Inner frame of an electronics case on a steel block, 3,000 a year, indoors. Datum: the middle of its foot; x along the block, y to the back, z up.

- Block: M3 threads at x -30 and 37.5, y ±9.8. A sensor clamp, 33 x 18, stands up at x 16, y 0.
- Cover: inside 87.6 long, its front's inner face at y -17.3; M3 screws at x ±38.5, z 9.5.
- Lid: its back lip's inner face is at y 17.3, from z 93.5 up; M3 screws at x ±36.5, z 99.2.
- Circuit board, 76 x 74, 6 mm in front of the back: M3 fixings at (x, z) -35.5 and 27.5, 86.5; -23 and 27.5, 21.5. Its signal header and DC jack reach out through the -x end, from y 9.5 forward.
- Coil lead: enters at the +x end, y 8, z 16, through a grommet for a 6 mm hole. Its plug is already on.

The front must be open for fitting the board.

With the front open, the frame reduces to a back wall, a floor and a low sill. One blank of 1.2 mm DC01 sheet gives all of it: laser-cut, four bends at one radius, then painted.

The back wall is 104 high and lies at y 17.1, 0.2 short of the lid's lip, which leaves room for paint. Flanges at both ends stiffen it. The left one is 7 mm deep, which ends it 0.6 behind the header and the jack; the right one is 17, because it also holds the grommet. A 4 mm slot runs from the grommet's hole to the flange's edge, so the lead is laid in sideways with its plug on.

The floor has four 3.4 mm holes for the block's screws and a 35 x 20 window, 1 mm clear round the sensor clamp. The sill, 15 high, takes the cover's screws. Sheet this thin holds too little thread, so the other fixings are 4.2 mm holes for clinched M3 nuts and standoffs. Over the ends it measures 87.2, 0.2 clear each side.

The part in OpenSCAD (millimetres):

```openscad
// Chassis.

$fn = 96;
eps = 0.01;

CLEAR = 3.4;  // M3
SENSOR_X = 50;
CLAMP_L = 33;
CLAMP_W = 18;
CASE_X = 34;
CASE_L = 90;
CASE_W = 37;
CASE_H = 106;
SHEET = 1.2;  // thickness
BEND_R = 0.8;
SEAM = 0.2;
CORNER = SHEET + BEND_R;
INNER_L = CASE_L - 2 * (SHEET + SEAM);
INNER_W = CASE_W - 2 * SHEET;
BACK_Y = INNER_W / 2 - SEAM;  // the back wall leaves the lid room for paint, and springs out to it
LID_LIP = 12.5;
FRONT_H = CASE_H - LID_LIP - SEAM;
WALL_H = CASE_H - CORNER;
CLINCH_D = 4.2;
CLINCH_EDGE = 4.8;
LID_SCREWS = [for (x = [-36.5, 36.5]) [x, WALL_H - CLINCH_EDGE]];
COVER_SCREWS = [for (x = [-38.5, 38.5]) [x, 9.5]];
SILL_H = 15;
LEFT_FLANGE = 7;
RIGHT_FLANGE = 17;
FLANGE_Z = 3.5;
FLOOR_NOTCH = 4;
FLOOR_SCREWS = [for (x = [-30, 37.5], y = [-9.8, 9.8]) [x, y]];
FLOOR_WINDOW = [CLAMP_L + 2, CLAMP_W + 2];
FLOOR_WINDOW_R = 3;
GROMMET_Y = 8;
GROMMET_Z = 16;
GROMMET_HOLE = 6;
LEAD_SLOT = 4;  // the coil's lead is laid in from the edge, with its plug on
MAIN_X = -4;
MAIN_Z = 54;
MAIN_POSTS = [[-31.5, 32.5], [31.5, 32.5], [-19, -32.5], [31.5, -32.5]];

side = (INNER_L - SHEET) / 2;
front = (SHEET - INNER_W) / 2;
back = BACK_Y - SHEET / 2;
floor_z = SHEET / 2;
wall = INNER_L / 2 - CORNER;

function unit(v) = v / norm(v);

// One face of the bent sheet, the distance out from its middle; all bends are square and turn the same way.
function sheet_face(points, out) =
    let (n = len(points) - 1, r = BEND_R + SHEET / 2)
    [
        points[0] - out * unit(points[2] - points[1]),
        for (i = [1 : n - 1])
            let (u = unit(points[i - 1] - points[i]), v = unit(points[i + 1] - points[i]))
            for (k = [0 : $fn / 4])
                let (a = k * 360 / $fn)
                points[i] + r * (u + v) - (r + out) * (cos(a) * v + sin(a) * u),
        points[n] - out * unit(points[n - 2] - points[n - 1])
    ];

// Section of bent sheet whose middle runs through the points.
module folded(points) {
    outer = sheet_face(points, SHEET / 2);
    inner = sheet_face(points, -SHEET / 2);
    polygon(concat(outer, [for (i = [len(inner) - 1 : -1 : 0]) inner[i]]));
}

module sheets() {
    rotate([90, 0, 90])
        linear_extrude(2 * wall, center = true)
            folded([[0, floor_z], [back, floor_z], [back, WALL_H]]);
    rotate([90, 0, 90])
        linear_extrude(INNER_L, center = true)
            folded([[front, SILL_H], [front, floor_z], [BACK_Y - FLOOR_NOTCH, floor_z]]);
    translate([0, 0, FLANGE_Z])
        linear_extrude(FRONT_H - FLANGE_Z)
            folded([[-side, BACK_Y - LEFT_FLANGE], [-side, back], [side, back],
                    [side, BACK_Y - RIGHT_FLANGE]]);
}

module floor_holes() {
    translate([0, 0, -eps])
        linear_extrude(SHEET + 2 * eps) {
            for (p = FLOOR_SCREWS)
                translate(p) circle(d = CLEAR);
            translate([SENSOR_X - CASE_X, 0])
                offset(r = FLOOR_WINDOW_R)
                    square(FLOOR_WINDOW - 2 * [FLOOR_WINDOW_R, FLOOR_WINDOW_R], center = true);
        }
}

difference() {
    sheets();
    floor_holes();
    for (p = COVER_SCREWS)
        translate([p[0], 0, p[1]])
            rotate([90, 0, 0])
                cylinder(d = CLINCH_D, h = CASE_W);
    for (p = concat(LID_SCREWS, [for (m = MAIN_POSTS) [MAIN_X + m[0], MAIN_Z + m[1]]]))
        translate([p[0], 0, p[1]])
            rotate([-90, 0, 0])
                cylinder(d = CLINCH_D, h = CASE_W);
    rotate([90, 0, 90])
        linear_extrude(CASE_L)
            translate([GROMMET_Y, GROMMET_Z]) {
                circle(d = GROMMET_HOLE);
                translate([-RIGHT_FLANGE, -LEAD_SLOT / 2])
                    square([RIGHT_FLANGE, LEAD_SLOT]);
            }
}
```
